The face of our astronaut toy is a visor that should look like a gold sun shield by day and glow when the lamp behind it is on.

It sits in a window in the helmet's front. Datum is the point on the window's flat floor in line with the helmet's centre. The top edge is an arc of radius 26.9 mm about a point 0.7 mm above datum. The bottom edge is an arc of radius 28.5 mm about a point 4.7 mm above it. At each side a flat at 23 mm runs from 8.5 mm below to 8.5 mm above datum, then flares out to 35 mm at ±19.5 mm; the corners between flat and flares are rounded to a radius of 2 mm. The window's walls open forward by 1°. The helmet is a sphere of radius 29.3 mm, centred 4.5 mm behind the floor. Three screw bosses, 4.9 mm across, stand 3.2 mm forward from the floor: one 20.5 mm above datum, the other two 13.5 mm below it and 15 mm to either side.

Two white LEDs shine through a 33 mm hole in the floor, from about 12 mm behind. Children will knock and press it. We build 60,000 a year.

It has to pass light and survive knocks, so it is injection moulded in clear PC, which is far tougher than acrylic. A translucent gold lacquer, about 15 µm thick, gives the colour and still lets the LEDs through.

The shape is a spherical shell of radius 27.6 mm and 1.5 mm thick, centred on the floor plane. It stands 27.6 mm ahead of the floor. The helmet's own sphere would reach 29.3 − 4.5 = 24.8 mm, so the visor bulges out by 2.8 mm and reads as a separate shield.

Its outline follows the window with 0.08 mm of clearance at the floor. From there the edge leans inward by 1.2° while the window opens by 1°, so it drops in from the front. The rim is about 1.6 mm wide and rests on the floor, where it is cemented. The hollow inside it clears the three screw bosses by at least 0.7 mm. The widest section is at the back and the hollow opens there, so two plain mould halves are enough. The gate is at the chin edge. With the plain outline, that edge would have only 0.08 mm to the window's wall at the floor, and a trimmed gate can easily leave a stub higher than that, which would hold the visor off its seat. So the edge has a flat at the gate, 0.3 mm deep and so about 8 mm wide. This leaves 0.38 mm at its middle, and room for a stub 0.3 mm high from a gate up to 4 mm wide. The flat runs the edge's full height and leans inward with it, so it makes no undercut. The rim is 1.3 mm wide there.

The model, in FreeCAD:

```python
"""Visor. It faces -y, with z up; the datum on the window's floor lies at (0, -13.5, 260.5)."""

import math
import FreeCAD as App
import Part
from FreeCAD import Vector

HELMET_AT = (0, -9, 260.5)
VISOR_AT, VISOR_R = Vector(0, -13.5, 261), 27.6
WINDOW, WINDOW_FLOOR = [(261.2, 26.9), (265.2, 28.5)], -13.5  # height and radius of the brow's and the chin's arc
EAR_X = (23, 29.6)
EAR_H = 8.5
GATE_FLAT = 0.3  # depth of the flat on the chin edge, which keeps the gate's stub off the window's wall


def grown(points, by):
    """A polygon with every side moved outward."""
    turn = math.copysign(1, sum(a[0] * b[1] - b[0] * a[1] for a, b in zip(points, [*points[1:], points[0]])))
    out = []
    for a, b, c in zip([points[-1], *points], points, [*points[1:], points[0]]):
        m, n = (Vector(q[1] - p[1], p[0] - q[0], 0).normalize() * turn for p, q in ((a, b), (b, c)))
        shift = (m + n) * (by / (1 + m.dot(n)))
        out.append((b[0] + shift.x, b[1] + shift.y, *(r + by for r in b[2:])))
    return out


def outline(y, points):
    """A closed wire through (x, z) or (x, z, corner radius)."""
    spots, ends = [Vector(p[0], y, p[1]) for p in points], []
    for k, p in enumerate(points):
        if len(p) < 3:
            ends.append((spots[k], None, spots[k]))
            continue
        back, on = ((spots[i] - spots[k]).normalize() for i in (k - 1, (k + 1) % len(points)))
        half, r = back.getAngle(on) / 2, p[2]
        crown = (back + on).normalize() * (r / math.sin(half) - r)
        ends.append((spots[k] + back * (r / math.tan(half)), spots[k] + crown, spots[k] + on * (r / math.tan(half))))
    edges = []
    for (a, m, b), after in zip(ends, [*ends[1:], ends[0]]):
        if m is not None:
            edges.append(Part.Arc(a, m, b).toShape())
        edges.append(Part.LineSegment(b, after[0]).toShape())
    return Part.Wire(edges)


def prism(start, end, points, draft):
    """An outline drawn along y from start to end; it widens on its way."""
    far = grown(points, abs(end - start) * math.tan(math.radians(draft)))
    return Part.makeLoft([outline(start, points), outline(end, far)], True, True)


def pin(start, end, height, d, draft):
    """A round bar drawn forward along y, d across at start; with draft it widens on its way."""
    length = start - end
    far = d / 2 + length * math.tan(math.radians(draft))
    return Part.makeCone(d / 2, far, length, Vector(0, start, height), Vector(0, -1, 0))


def window(inset, draft):
    """The visor's outline, drawn forward from the floor of the window: the overlap of two circles less the two ears."""
    start, end, z = WINDOW_FLOOR + (inset > 1), -45, HELMET_AT[2]
    ear = [(EAR_X[0], z - EAR_H, 2), (35, z - EAR_H - 11), (35, z + EAR_H + 11), (EAR_X[0], z + EAR_H, 2)]
    brow, chin = (pin(start, end, height, 2 * (r - inset), draft) for height, r in WINDOW)
    ears = [prism(start + 0.1, end - 1, grown([(s * p[0], *p[1:]) for p in ear], inset), -draft) for s in (-1, 1)]
    return brow.common(chin).cut(ears)


visor = Part.makeSphere(VISOR_R, VISOR_AT).common(window(0.08, -1.2))
visor = visor.cut(Part.makeSphere(VISOR_R - 1.5, VISOR_AT).common(window(1.7, -1.2)))

# The gate's flat leans like the edge, so that it leaves the mould
chin_edge = WINDOW[1][0] - WINDOW[1][1] + 0.08
flat = [(-8, chin_edge - 3), (8, chin_edge - 3), (8, chin_edge + GATE_FLAT), (-8, chin_edge + GATE_FLAT)]
visor = visor.cut(prism(WINDOW_FLOOR + 0.1, -45, flat, 1.2))

result = visor
Part.show(result)
```
